On a spraying drone, a 12 mm suction tee between two pumps needs a fixed support, so that each pump can be pushed onto its hose. The support mounts on the front of a 2 mm sheet bracket. Measured from the bracket's top edge and centreline, that has two 3.2 mm holes 118 mm down and 10 mm to either side, and it ends 126 mm down. The tee's mounting ear is 4 mm thick and level; its top face lies 131.5 mm down and its 3.2 mm hole 22 mm in front of the bracket. Tee, hoses and liquid weigh less than 0.2 kg; allow 20 N for a hard landing. The pumps' inlets leave 80 mm of free width. Spray drips on it, and 60 are wanted a year.

This is a small offset bracket: from a vertical face to a level one, 22 mm out and 13.5 mm lower. Printed in PA12 it is one piece, with pilot holes that take tapping screws directly, so it needs no inserts.

A block 30 mm wide and 12 mm high lies against the sheet and spans both holes. A 10 mm wide neck runs forward from it to a 12 mm round post, which ends at 131.5 mm, where the tee's ear is screwed up against it.

At 20 N the moment on the sheet is 20 x 22 = 440 N mm. The screws work against the block's lower edge, 6 mm below them, so each pulls with about 37 N. The neck, 9 mm from the load, sees less than 1 MPa.

The block is 13 mm deep for screws that reach 11 mm into it. All three pilot holes are 2.3 mm for 2.9 mm screws.

The part in CadQuery (millimetres):

```python
"""Tee hanger. Origin on the bracket's front face, in the middle of its top edge; z points up and -y forward."""

import cadquery as cq

ARM_Z = 615
CORE_Z = 25
PLATE_T = 1.5
BODY_Z = (-CORE_Z - PLATE_T, CORE_Z + PLATE_T)
PUMP_Y = -222
PUMP_Z = 470
PUMP_BACK = 42
BARB_Z = -23
HANGER_Y = -202
HANGER_SCREWS = [(-10, -118), (10, -118)]

HANGER_DROP = ARM_Z + BODY_Z[0] - PUMP_Z - BARB_Z - 10

y, (x, z) = HANGER_Y - PUMP_Y - PUMP_BACK, HANGER_SCREWS[1]

bar = cq.Workplane("XY", origin=(0, -13 / 2, z)).box(2 * (x + 5), 13, 12).edges("|Z").fillet(2)
neck = cq.Workplane("XY", origin=(0, (y - 3) / 2, z)).box(10, -3 - y, 12)
post = cq.Workplane("XY", origin=(0, y, -HANGER_DROP)).circle(12 / 2).extrude(HANGER_DROP + z + 6)

screw_holes = cq.Workplane("XZ").pushPoints(HANGER_SCREWS).circle(2.3 / 2).extrude(12)
post_hole = cq.Workplane("XY", origin=(0, y, -HANGER_DROP)).circle(2.3 / 2).extrude(11)

result = bar.union(neck).union(post).cut(screw_holes).cut(post_hole)
```
